- Takes torque from a hollow-shaft worm gearbox to the pinion that turns a glass lifter's frame.
- Positions along the shaft, from the pinion's free face: pinion 0 to 44 mm, support washer 44 to 46, ball bearing 6305 from 46 to 63, gearbox hub 78 to 170.
- All bores are 25 mm. Pinion and hub have keyways for 8 × 7 keys to DIN 6885.
- A 36 mm washer with an M10 screw closes each end.
- Torque 144 N m, both ways. The tooth force is 4.26 kN at 22 mm.
- The gearbox locates the shaft endwise. The bearing's inner ring must be tight and clamped.
- About 4 rpm. 40 a year.

Bending peaks at the bearing: 4.26 × 32.5 = 138 N m, or 90 MPa on 25 mm. Torsion adds 47 MPa. 42CrMo4 takes both easily, so the bought parts' bore sets the diameter.

Three fits share that 25 mm. Pinion and hub slide on at 24.97 mm, and the bearing presses on at 25.015 mm. The change lies under the support washer. A 32 mm collar fills the 15 mm between bearing and hub. The pinion's end screw clamps pinion, washer and inner ring against it, and the hub's screw pulls the gearbox up to its other side.

The shaft stops 1 mm inside the pinion and the hub, so the end washers press on them and not on the shaft.

The key seats are 36 and 70 mm long. Both lie on one side, so they are milled in one set-up after turning. The surface is blackened.

The model, in CadQuery:

```python
"""Pinion shaft."""

import cadquery as cq

SEAT_T = 12
RING_T = 44
RING_STEP = 6
CARRIER_T = 22
LAND_DEPTH = 2
CARRIER_BACK = -SEAT_T - RING_T - RING_STEP + LAND_DEPTH
CARRIER_Y = CARRIER_BACK - CARRIER_T
PINION_Y, PINION_W, SHAFT_D, SHAFT_PLAY, SHAFT_COLLAR_D = -14, 44, 25, 0.03, 32
KEY_W = 8
KEY_H = 7
KEY_SEAT = 4
PINION_KEY = 36
HUB_KEY = 70
DRIVE_PLATE_T = 10
GEARBOX_W = 92
HUB_START = PINION_Y - CARRIER_Y + DRIVE_PLATE_T
SHAFT_ENDS = (1, HUB_START + GEARBOX_W - 1)
KEY_SEATS = ((PINION_W / 2 + 1, PINION_KEY), (HUB_START + GEARBOX_W / 2, HUB_KEY))
BEARING_W = 17
BEARING_PRESS = 0.015
SUPPORT_WASHER_T = 2
BEARING_START = PINION_W + SUPPORT_WASHER_T
COLLAR_START = BEARING_START + BEARING_W
THREAD_D, THREAD_DEPTH = 10, 21
CORE_D, CORE_DEPTH = 8.5, THREAD_DEPTH + 5  # the stock tapping size under a thread

r, seat, collar, (start, end) = (SHAFT_D - SHAFT_PLAY) / 2, (SHAFT_D + BEARING_PRESS) / 2, SHAFT_COLLAR_D / 2, SHAFT_ENDS
shaft = (
    cq.Workplane("XZ")
    .polyline([(0, start), (r - 1, start), (r, start + 1), (r, PINION_W), (seat, BEARING_START), (seat, COLLAR_START), (collar, COLLAR_START),
               (collar, HUB_START), (r, HUB_START), (r, end - 1), (r - 1, end), (0, end)])
    .close()
    .revolve(360, (0, 0, 0), (0, 1, 0))
)
for z, length in KEY_SEATS:
    key = cq.Workplane("YZ", origin=(SHAFT_D / 2 - KEY_SEAT, 0, z)).slot2D(length, KEY_W, 90).extrude(KEY_H)
    shaft = shaft.cut(key)
for face in ("<Z", ">Z"):
    shaft = shaft.faces(face).workplane(origin=(0, 0, 0)).cboreHole(CORE_D, THREAD_D, THREAD_DEPTH, CORE_DEPTH)

result = shaft
```
